Design the cover that closes the front bearing of a servo motor and carries its shaft seal. Measure from the flat seat in the motor's front bracket, along the shaft's axis.

- Bracket: bore 122 H8 round the seat. The cover must stay behind the pilot's front face, 10.8 mm before the seat.
- Bearing: outer ring 90 mm outside. A shim on it stands up to 0.11 mm proud of the seat and is to be clamped. Nothing may press on the bearing inside 78 mm diameter.
- Shaft: 40 mm, with a 40 x 62 x 7 oil seal, open to gearbox oil. A circlip in front of the bearing turns with it, sweeps 49.2 mm across and reaches 1.5 mm before the seat.
- Screws: four M6 cap screws on a 105 mm circle at 45°, into a plate behind the bearing; each has a sealing washer 10 mm across and 1 thick.
- Forward thrust: 980 N.
- Coolant outside, IP67; about 95 °C.
- 6,000 a year.

At this volume I die-cast the cover in A380 and turn the faces that locate or seal. It is 10.28 mm thick, half a millimetre inside the room allowed. The 121.94 mm register and the 62 mm seal seat are cut in one chucking, so the seal runs true to the bracket.

The back bears on the shim only outside 78 mm; further in it is cut 0.8 mm lower and stays off the turning ring. A step at the rim, 1.15 mm deep, takes a 1.5 mm O-ring outside the screw circle. The screws are therefore inside the seal, and their own washers close the holes.

Each head lies in a notch 7 mm deep, which is just washer plus head, so nothing stands proud. Eight front pockets and four shallow ones behind lighten the casting, with ribs between them, but don't make its thickness even: it is 3.3 mm under the front pockets, and still 8.5 mm between the seal seat and each notch. That metal freezes last and may be porous, and turning can open the pores. The castings must therefore be impregnated after turning, before the seal is pressed in. The pocketed front face stays as cast.

The part in build123d (millimetres):

```python
"""Bearing cover. z = 0 is its front face and z rises toward the motor, so the bracket's seat is at z = 10.28.

Sizes named ..._AT run from the motor's flange face, 6.78 before the seat.
"""

import math
from functools import cache
from build123d import *

POCKET_DRAFT = 1.5
CORE_DRAFT = 2
STOCK = 0.8  # on faces that are machined
LEAD_IN = 0.5
GLAND_DEEP = 1.15
FRONT_BEARING_AT = 7
SHIM_T = 0.3
SHIM_PRESS = 0.08
HUB_AT = FRONT_BEARING_AT - SHIM_T + SHIM_PRESS
COVER_D, COVER_AT, COVER_PLAY = 122, -3.5, 0.03
COVER_T, COVER_REGISTER = HUB_AT - COVER_AT, 6
COVER_CIRCLE = 105
COVER_HOLE = 6.6
COVER_NOTCH_W, COVER_NOTCH_DEEP = 12.5, 7
FACE_RING = 116
POCKET_R, POCKET_RIB, POCKET_DEEP = (36, 55), 5.5, 7
SEAL = (40, 62, 7)  # DIN 3760
SEAL_DEEP, SEAL_LIP_D = 8, 56  # shoulder behind the oil seal
RING_CLEAR_D, RING_CLEAR = 78, 0.8  # inside this diameter the back is cut lower, to stay off the bearing


def polar(r, degrees):
    return r * math.cos(math.radians(degrees)), r * math.sin(math.radians(degrees))


def turned(point, degrees):
    v = Vector(point).rotate(Axis.Z, degrees)
    return v.X, v.Y


def ring_of(point, count):
    return [turned(point, 360 * k / count) for k in range(count)]


def outline(points, plane=Plane.XY):
    """A face through the points; a third number rounds that corner."""
    with BuildSketch(plane) as sketch:
        Polygon(*[p[:2] for p in points], align=None)
        for p in points:
            if len(p) > 2:
                fillet(sketch.vertices().sort_by_distance((*p[:2], 0))[0], p[2])
    face = sketch.sketch.face()
    return face if face.normal_at().dot(plane.z_dir) > 0 else -face


def section(points):
    """Half a section through the axis, as (radius, z)."""
    return outline(points, Plane.XZ)


COVER_SCREWS = ring_of(polar(COVER_CIRCLE / 2, 45), 4)


def pocket_outline(shape, keep, radius):
    """What is left of a shape beside the round bosses in keep, with its corners rounded."""
    with BuildSketch() as sketch:
        add(shape)
        for centre, d in keep:
            with Locations(centre):
                Circle(d / 2, mode=Mode.SUBTRACT)
    return Face(sketch.faces().sort_by(SortBy.AREA)[-1].outer_wire().offset_2d(-radius).offset_2d(radius))


def core(face, top, floor, degrees=0, draft=POCKET_DRAFT):
    """The die steel that forms a pocket."""
    face = face if face.normal_at().Z * (floor - top) > 0 else -face
    return Solid.extrude_taper(Pos(0, 0, top) * face.rotate(Axis.Z, degrees), (0, 0, floor - top), draft)


def notch_outline(centre, width):
    """A U round a screw head, open toward +x."""
    x, y = centre
    return outline([(x - width / 2, y - width / 2, width / 2 - 0.01), (x + 20, y - width / 2), (x + 20, y + width / 2), (x - width / 2, y + width / 2, width / 2 - 0.01)])


def cover_sector(inner, outer, keep=()):
    """A twelfth of the bearing cover, about +x, less the ribs beside it."""
    with BuildSketch() as sector:
        Polygon((0, 0), polar(COVER_D, -15), polar(COVER_D, 15), align=None)
        offset(amount=-POCKET_RIB / 2)
        Circle(outer, mode=Mode.INTERSECT)
    return pocket_outline(sector.sketch, [((0, 0), 2 * inner), *keep], 1.8)


@cache
def bearing_cover_casting():
    r, r_seal, back, screw = COVER_D / 2, SEAL[1] / 2, COVER_T + STOCK, (COVER_CIRCLE / 2, 0)
    with BuildPart() as part:
        revolve(section([(r_seal - 0.4, 0), (r + 0.5, 0), (r + 0.8, back), (SEAL_LIP_D / 2 - 0.8, back), (SEAL_LIP_D / 2 - 0.6, SEAL_DEEP - 0.6),
                         (r_seal - 0.8, SEAL_DEEP - 0.6)]), Axis.Z)
        # twelve sectors: eight pockets, and four notches for the screws
        add([core(cover_sector(*POCKET_R), 0, POCKET_DEEP, a + 90 * k, 3 * CORE_DRAFT) for k in range(4) for a in (-15, 15)], mode=Mode.SUBTRACT)
        add([core(notch_outline(screw, COVER_NOTCH_W), 0, COVER_NOTCH_DEEP, 45 + 90 * k, 2 * CORE_DRAFT) for k in range(4)], mode=Mode.SUBTRACT)
        # the screws' sectors are cored from behind
        behind = cover_sector(r_seal + 3, FACE_RING / 2 - 2.5, [(screw, COVER_NOTCH_W - 1)])
        add([core(behind, back, COVER_NOTCH_DEEP + 1.5, 45 + 90 * k, 3 * CORE_DRAFT) for k in range(4)], mode=Mode.SUBTRACT)
    return part.part


r, r_seal, r_lip, c = COVER_D / 2 - COVER_PLAY, SEAL[1] / 2, SEAL_LIP_D / 2, LEAD_IN
with BuildPart() as part:
    add(bearing_cover_casting())
    revolve(section([(r_seal + 1, 0), (r - c, 0), (r, c), (r, COVER_REGISTER), (r - 0.7, COVER_REGISTER + 0.7),
                     (r - 0.7, COVER_T - GLAND_DEEP), (FACE_RING / 2, COVER_T - GLAND_DEEP, 0.4), (FACE_RING / 2, COVER_T), (RING_CLEAR_D / 2, COVER_T),
                     (RING_CLEAR_D / 2 - 2 * RING_CLEAR, COVER_T - RING_CLEAR), (r_lip, COVER_T - RING_CLEAR), (r_lip, SEAL_DEEP),
                     (r_seal, SEAL_DEEP, 0.4), (r_seal, 1)]), Axis.Z, mode=Mode.INTERSECT)
    with Locations(*COVER_SCREWS):
        Hole(COVER_HOLE / 2)

result = part.part
```
